This plate closes the top of a wall-hung electrical cabinet, carries two extract fans and holds the cover; 3,000 are needed a year. From the wall, the centre line and the plate's top face, it is welded to a 253 wide back panel at depth 13.5, and fits inside a 0.8 thick cover, 285 wide and 161.5 deep, with R12 front corners, 16 mm rear bevels and a 178 wide front strip set back 9.5 by 45° steps; the cover's M4 screws lie 9 below the top, at x ±75 in the strip and at depth 62.5 on both sides. The fans blow upward, are 120 square, weigh 0.16 kg each, have 116 outlets and holes on a 105 square, countersunk to 7.8 before fitting for 5 mm screws with 9.4 heads, and are centred at x ±65.5, depth 80; fingers must not reach their rotors, which turn 4 below the outlet face.

The plate has to be guard, fan mount and cover frame at once, so I make it from one sheet of 1.2 steel: a laser-cut blank, then pressed and pierced. Six flanges, 16 high, turn down: one to weld to the back panel, five to back the cover. They hold clinch nuts for its four screws.

Over each fan the press raises a grille by 4 mm. That stiffens the sheet and keeps it 4 mm off the fan's face. Each grille has 21 inner and 30 outer slots, 15 x 4.8, too narrow for a finger. Together they open 51 x 67 = 3,420 mm², about 37% of the fan's annulus. That is the price of a safe guard, and the air flow must be tested.

The eight fan holes are countersunk. The screw heads are 2.2 deep and reach through the 1.2 sheet into the fans' own countersinks, so they lie flush. The rear corners are cut at 45° to follow the cover's bevels, with 0.3 mm of seam.

The model, in FreeCAD:

```python
"""Top plate."""

import math

import FreeCAD as App
import Part
from FreeCAD import Vector

WIDTH = 285
DEPTH = 161.5
COVER_T = 0.8
PLATE_T = 1.2
CORNER_R, BEVEL = 12, 16
STRIP_W, STRIP_STEP = 178, 9.5
STRIP_DEPTH = DEPTH - STRIP_STEP
BACK_DEPTH = 13.5
BACK_W = WIDTH - 2 * BEVEL
SEAM = 0.3
FLANGE_H, FLANGE_END = 16, 3.5
COVER_SCREW_X = 75
COVER_SCREW_DEPTH = 62.5
COVER_SCREW_EDGE = 9
FAN_HOLES = 105
FAN_X, FAN_DEPTH = 65.5, 80
FANS = [(s * FAN_X, -FAN_DEPTH) for s in (-1, 1)]
FAN_SCREWS = [(x + i * FAN_HOLES / 2, y + j * FAN_HOLES / 2) for x, y in FANS for i in (-1, 1) for j in (-1, 1)]
FAN_SCREW_HEAD = 9.4
FAN_SCREW_HOLE = 7.8
GRILLE_R, GRILLE_H, GRILLE_SLOT = 57.5, 4, 4.8
GRILLE_LAND = GRILLE_R + 3
GRILLE_SLOT_L, GRILLE_RINGS = 15, [(38, 21, 50, 7), (52, 30, 46, 2)]  # radius, slots, slant from the radius, first angle
CLINCH = {3: (4.2, 6.3, 1.5), 4: (5.4, 7.9, 2), 6: (8.7, 11, 4)}  # shank, body, height

X, Y, Z = Vector(1, 0, 0), Vector(0, 1, 0), Vector(0, 0, 1)


def placed(shape, at, angle):
    """The shape turned about z and moved to at (x, y)."""
    return shape.transformed(App.Placement(Vector(at[0], at[1], 0), App.Rotation(Z, angle)).toMatrix())


def cover_screw_holes(z):
    """The holes for the four screws at one end of the cover."""
    r, length = CLINCH[4][0] / 2, 6
    return ([Part.makeCylinder(r, length, Vector(s * COVER_SCREW_X, -STRIP_DEPTH - length / 2, z), Y) for s in (-1, 1)]
            + [Part.makeCylinder(r, length, Vector(s * WIDTH / 2 - length / 2, -COVER_SCREW_DEPTH, z), X) for s in (-1, 1)])


def outline(corners):
    """A face through corners (u, v) or (u, v, radius)."""
    edges, spans = [], []
    for before, c, after in zip(corners[-1:] + corners[:-1], corners, corners[1:] + corners[:1]):
        point = Vector(c[0], c[1], 0)
        r = c[2] if len(c) > 2 else 0
        if not r:
            spans.append((point, point))
            continue
        a = (Vector(before[0], before[1], 0) - point).normalize()
        b = (Vector(after[0], after[1], 0) - point).normalize()
        half = a.getAngle(b) / 2
        start, end = point + a * (r / math.tan(half)), point + b * (r / math.tan(half))
        middle = point + (a + b).normalize() * (r / math.sin(half) - r)
        spans.append((start, end, Part.Arc(start, middle, end).toShape()))
    for span, following in zip(spans, spans[1:] + spans[:1]):
        edges.extend(span[2:])
        if span[1].distanceToPoint(following[0]) > 1e-6:
            edges.append(Part.LineSegment(span[1], following[0]).toShape())
    return Part.Face(Part.Wire(edges))


def rectangle(length, width):
    u, v = length / 2, width / 2
    return outline([(-u, -v), (u, -v), (u, v), (-u, v)])


def slot(length, width):
    """A slot along x, length over all."""
    r = width / 2
    u = length / 2 - r
    return Part.Face(Part.Wire([
        Part.LineSegment(Vector(-u, -r, 0), Vector(u, -r, 0)).toShape(),
        Part.Arc(Vector(u, -r, 0), Vector(u + r, 0, 0), Vector(u, r, 0)).toShape(),
        Part.LineSegment(Vector(u, r, 0), Vector(-u, r, 0)).toShape(),
        Part.Arc(Vector(-u, r, 0), Vector(-u - r, 0, 0), Vector(-u, -r, 0)).toShape(),
    ]))


def sheet_section(line, t):
    """Bent sheet: one face runs through the points of line, the metal lies on its left; a third number is the inside radius, else t."""
    ways = [Vector(b[0] - a[0], b[1] - a[1], 0).normalize() for a, b in zip(line, line[1:])]
    near, far = [], []
    for point, a, b in zip(line, ways[:1] + ways, ways + ways[-1:]):
        shift = Vector(-a.y - b.y, a.x + b.x, 0) * (t / (1 + a.dot(b)))
        turn, r = a.cross(b).z, point[2] if len(point) > 2 else t
        radii = (0, 0) if abs(turn) < 1e-6 else (r + t, r) if turn > 0 else (r, r + t)
        near.append((point[0], point[1], radii[0]))
        far.append((point[0] + shift.x, point[1] + shift.y, radii[1]))
    return outline(near + far[::-1])


def both_sides(half):
    """A line from left to right, from its right half."""
    return [(-p[0], *p[1:]) for p in half[::-1]] + half


def end_flanges():
    """The six flanges: middle of the outer face, the angle that it faces, length, height."""
    wing = (STRIP_W / 2 + STRIP_STEP, WIDTH / 2 - CORNER_R)
    side = (BACK_DEPTH + BEVEL, DEPTH - CORNER_R)
    return ([((0, -BACK_DEPTH), 90, BACK_W - 4 * FLANGE_END, FLANGE_H), ((0, COVER_T - STRIP_DEPTH), -90, STRIP_W - 2 * FLANGE_END, FLANGE_H)]
            + [((s * sum(wing) / 2, COVER_T - DEPTH), -90, wing[1] - wing[0] - 2 * FLANGE_END, FLANGE_H) for s in (-1, 1)]
            + [((s * (WIDTH / 2 - COVER_T), -sum(side) / 2), 90 - s * 90, side[1] - side[0] - 2 * FLANGE_END, FLANGE_H) for s in (-1, 1)])


def end_web(flanges):
    """The flat of an end plate, a seam inside the cover, cut back to its bends and their reliefs."""
    gap = COVER_T + SEAM
    miter = gap * math.tan(math.radians(22.5))  # shift of a 45 degree corner along its straight side
    web = outline(both_sides([
        (STRIP_W / 2 + miter, -STRIP_DEPTH + gap),
        (STRIP_W / 2 + STRIP_STEP + miter, -DEPTH + gap),
        (WIDTH / 2 - gap, -DEPTH + gap, CORNER_R - gap),
        (WIDTH / 2 - gap, -BACK_DEPTH - BEVEL - miter),
        (BACK_W / 2 + SEAM - gap * math.sqrt(2), -BACK_DEPTH - SEAM),
    ]))
    cuts = []
    for at, facing, length, _ in flanges:
        cuts.append(placed(rectangle(4 * PLATE_T, length + PLATE_T), at, facing))
        for s in (-1, 1):
            relief = slot(5.2 * PLATE_T, PLATE_T).translated(Vector(0, s * (length + PLATE_T) / 2, 0))
            cuts.append(placed(relief, at, facing))
    return web.cut(cuts)


def end_plate(flanges, way, screw_z):
    """An end plate with its outer face at z = 0 and its flanges toward way; the cover screws lie at screw_z."""
    web = end_web(flanges).extrude(Vector(0, 0, way * PLATE_T))
    bent = []
    for at, facing, length, height in flanges:
        section = sheet_section([(-4 * PLATE_T, 0), (0, 0), (0, way * height)][::way], PLATE_T)
        section = section.rotated(Vector(0, 0, 0), X, 90).translated(Vector(0, -length / 2, 0))
        bent.append(placed(section.extrude(Vector(0, length, 0)), at, facing))
    return web.fuse(bent).removeSplitter().cut(cover_screw_holes(screw_z))


def grille_slots():
    slots = []
    for x, y in FANS:
        for radius, count, slant, first in GRILLE_RINGS:
            for k in range(count):
                angle = first + k * 360 / count
                at = (x + radius * math.cos(math.radians(angle)), y + radius * math.sin(math.radians(angle)))
                slots.append(placed(slot(GRILLE_SLOT_L, GRILLE_SLOT), at, angle + slant))
    return slots


def grille_section():
    return sheet_section([(GRILLE_LAND, 0), (GRILLE_R, 0, 2 * PLATE_T), (GRILLE_R - GRILLE_H, GRILLE_H, 2 * PLATE_T), (0, GRILLE_H)], PLATE_T)


def top_form():
    """The top plate as pressed, before it is pierced."""
    plate = end_plate(end_flanges(), -1, -COVER_SCREW_EDGE)
    plate = plate.cut([Part.makeCylinder(GRILLE_LAND, 4 * PLATE_T, Vector(x, y, -2 * PLATE_T)) for x, y in FANS])
    grilles = []
    for x, y in FANS:
        section = grille_section().rotated(Vector(0, 0, 0), X, 90).translated(Vector(x, y, 0))
        grilles.append(section.revolve(Vector(x, y, 0), Z, 360))
    return plate.fuse(grilles).removeSplitter()


def fan_screw_hole(x, y):
    """A hole with a 90 degree countersink, down from z = 0."""
    depth = 2 * PLATE_T
    hole = Part.makeCylinder(FAN_SCREW_HOLE / 2, depth, Vector(x, y, 0), -Z)
    sink = Part.makeCone(FAN_SCREW_HEAD / 2, FAN_SCREW_HEAD / 2 - depth, depth, Vector(x, y, 0), -Z)
    return hole.fuse(sink)


top = top_form()
reach = GRILLE_H + 1
top = top.cut([s.translated(Vector(0, 0, -reach)).extrude(Vector(0, 0, 2 * reach)) for s in grille_slots()])
top = top.cut([fan_screw_hole(x, y) for x, y in FAN_SCREWS])

result = top.removeSplitter()
Part.show(result)
```
